Halfway along a 1U server, a beam has to stiffen the thin floor between side walls whose inner faces are at x = ±218, and take about 60 N spread over its length. With y from the front and z from the underside, the floor's top is at z = 1 and the lid at z = 42.5. A circuit board with solder tails below it ends at y = 400, its underside at z = 4; drive fittings on the floor begin at y = 415.7. About 22 l/s of air passes from front to back. So do 24 power leads of 2.2 mm around x = -177, at z = 24 to 30, and drive leads along the right wall above z = 15, which must be laid in from above. The yearly need is 2,000.

A beam that air and cables must pass through becomes a channel with windows. It is 1 mm galvanised steel, laser-cut because it has only plain holes, then bent.

The web stands at y = 404 to 405. Its foot points to the rear and ends at y = 415, clear of the drive fittings; pointing forward, it would lie under the board's solder tails. Five rivets hold the foot to the floor, and a tab at each end is riveted to the side wall.

Three windows, 26 mm high and 324 mm wide together, open 84 cm², so 22 l/s passes at about 2.6 m/s.

From x = 150 to the right wall the web is only 14 mm high, so the drive leads can be laid over it. The left window, for the power leads, is open at the top too, and the 7 mm high strip under it, with the foot, takes all the bending: 1.7 Nm with 60 N spread over the span, or about 140 MPa. The riveted floor helps, but this is the weak spot and must be tested.

Bare cut edges of 1 mm steel can chafe through the leads' insulation and short them. So two clip-on edge guards 40 mm long go on before the leads are laid in: one on the low web beside the right wall, from x = 175 to 215, and one on the left window's upper edge, where it stands 1 mm proud and leaves 3 mm above the power leads. The last 3 mm of the low web, where it bends into its tab, and the tab's top edge against the wall have no room for a guard, so the cut edge there is rounded smooth before bending.

The model, in FreeCAD:

```python
"""Cross member. Its foot points to the rear, away from the motherboard's solder tails."""

import FreeCAD as App
import Part
from FreeCAD import Vector

T = 1  # sheet, and its inside bend radius
WIDTH = 438
WALL_H = 41.5
HALF = WIDTH / 2
INNER = HALF - T
RIVET_D = 3.2
CROSS_Y = 404
CROSS_END = 150
CROSS_WINDOWS, WINDOW_TOP = [(-206, -150), (-140, -14), (-4, 138)], 34
SILL_H = 15
CROSS_RIVETS = [(x, CROSS_Y + 6) for x in (-205, -110, 0, 110, 205)]
TAB_RIVETS = [(-1, CROSS_Y - 7, 12), (-1, CROSS_Y - 7, 29), (1, CROSS_Y - 7, 10)]  # side, y, z in the cross member's end tabs

end = INNER - 3.5


def profile(corners):
    """Face from (point, bend radius) corners; bends are square, and the first corner is sharp."""
    points = [point for point, radius in corners]
    edges = []
    here = points[0]
    for i in range(1, len(corners)):
        corner, radius = corners[i]
        before, after = points[i - 1], points[(i + 1) % len(points)]
        a = corner + (before - corner).normalize() * radius
        edges.append(Part.LineSegment(here, a).toShape())
        here = a
        if radius:
            b = corner + (after - corner).normalize() * radius
            centre = a + b - corner
            middle = centre + (corner - centre).normalize() * radius
            edges.append(Part.Arc(a, middle, b).toShape())
            here = b
    edges.append(Part.LineSegment(here, points[0]).toShape())
    return Part.Face(Part.Wire(edges))


# foot, web and top flange
member = profile([
    (Vector(-end, CROSS_Y + 11, T), 0),
    (Vector(-end, CROSS_Y, T), 2 * T),
    (Vector(-end, CROSS_Y, WALL_H), 2 * T),
    (Vector(-end, CROSS_Y + 8, WALL_H), 0),
    (Vector(-end, CROSS_Y + 8, WALL_H - T), 0),
    (Vector(-end, CROSS_Y + T, WALL_H - T), T),
    (Vector(-end, CROSS_Y + T, 2 * T), T),
    (Vector(-end, CROSS_Y + 11, 2 * T), 0),
]).extrude(Vector(2 * end, 0, 0))

# windows and cutouts in the web and top flange;
# edge guards clip on the low web at the right and on the left window's upper edge
openings = [(x0, x1, 8, WINDOW_TOP) for x0, x1 in CROSS_WINDOWS]
openings += [(-206, -190, 30, WALL_H), (CROSS_END, INNER, SILL_H, WALL_H)]
for x0, x1, z0, z1 in openings:
    member = member.cut(Part.makeBox(x1 - x0, 8, z1 - z0, Vector(x0, CROSS_Y, z0)))

# end tabs; the right one's top edge and the last 3 mm of the low web are drawn square,
# but rounded smooth before bending, for the drive leads
for s, top in ((-1, 35), (1, SILL_H)):
    tab = profile([
        (Vector(s * (end - 2), CROSS_Y + T, 5), 0),
        (Vector(s * INNER, CROSS_Y + T, 5), 2 * T),
        (Vector(s * INNER, CROSS_Y - 12, 5), 0),
        (Vector(s * (INNER - T), CROSS_Y - 12, 5), 0),
        (Vector(s * (INNER - T), CROSS_Y, 5), T),
        (Vector(s * (end - 2), CROSS_Y, 5), 0),
    ]).extrude(Vector(0, 0, top - 5))
    member = member.fuse(tab)
    for side, y, z in TAB_RIVETS:
        if side == s:
            member = member.cut(
                Part.makeCylinder(RIVET_D / 2, T, Vector(s * INNER, y, z), Vector(-s, 0, 0))
            )

# rivet holes in the foot
for x, y in CROSS_RIVETS:
    member = member.cut(Part.makeCylinder(RIVET_D / 2, T, Vector(x, y, T)))

result = member.removeSplitter()
Part.show(result)
```
